Please draw a finishing strip for the foot of a curved sliding door on a delivery robot. With the door shut, a guest looks down into a 5.5 mm slot between door and sill, and the strip should narrow it.

All sizes are in mm from the robot's vertical axis and the floor. The door's outer face has a radius of 190, spans ±139 across and starts at z 508. The sill's top is at z 516 and its inner edge at radius 195.5. The strip goes on with 0.2 tape. It then travels 315 down with the door, past that edge and through a deck opening of radius 198, and must touch neither. It sees fingers, crumbs and wiping, but no real load. One per robot, 2,000 robots a year.

The strip has to lie on a curved door without springing off its tape. A flat strip bent round the door would pull at its ends for good, so this one is moulded in ABS to the finished curve.

Its inner face has a radius of 190.2 mm, the door plus the tape. At 3 mm thick its outer face comes to 193.2 mm. The slot at the sill shrinks from 5.5 to 2.3 mm, and the deck opening still has 4.8 mm.

It stands from z 510 to 528, so it covers the sill line at 516 from both sides and starts 2 mm above the door's lower edge. It also ends about 2 mm short of the door's sides, which hides small errors when it is stuck on. The corners have a 2 mm radius, and the edges taper slightly for the mould.

CAD program (build123d, mm):

```python
"""Door trim."""

import math
from build123d import *

TAPE = 0.2  # adhesive tape under panels
DOOR_R = 190
DOOR_HALF = 139
TRIM_Z, TRIM_T = (510, 528), 3
NX = (-1, 0, 0)
PY = (0, 1, 0)
MERIDIAN = Plane((0, 0, 0), x_dir=NX, z_dir=PY)  # radius, height


def turned(points):
    """A body of revolution about z from (radius, height) corners."""
    with BuildPart() as body:
        with BuildSketch(MERIDIAN):
            Polygon(*points, align=None)
        revolve(axis=Axis.Z)
    return body.part


def window(size, z, corner, x0, x1, y=0, draft=1):
    """A rounded prism along x that widens outward, or narrows if `draft` is negative, as here; `size` holds at x1."""
    lean = (x1 - x0) * math.tan(math.radians(draft))
    with BuildPart() as prism:
        for x, less in ((x0, lean), (x1, 0)):
            with BuildSketch(Plane.YZ.offset(x)):
                with Locations((y, z)):
                    RectangleRounded(size[0] - 2 * less, size[1] - 2 * less, corner - less)
        loft(ruled=True)
    return prism.part


def sleeve(r, thick):
    return turned([(r - thick, 400), (r, 400), (r, 900), (r - thick, 900)])


def curved_panel(r, thick, half, heights, corner):
    edge_x = math.sqrt((r - thick) ** 2 - half**2) - 2
    lean = (r + 1 - edge_x) * math.tan(math.radians(0.6))
    with BuildPart() as panel:
        add(window((2 * (half - lean), heights[1] - heights[0] - lean), sum(heights) / 2, corner, edge_x, r + 1, draft=-0.6))
        add(sleeve(r, thick), mode=Mode.INTERSECT)
    return panel.part


with BuildPart() as trim:
    add(curved_panel(DOOR_R + TAPE + TRIM_T, TRIM_T, DOOR_HALF - 2, TRIM_Z, 2))

result = trim.part
```
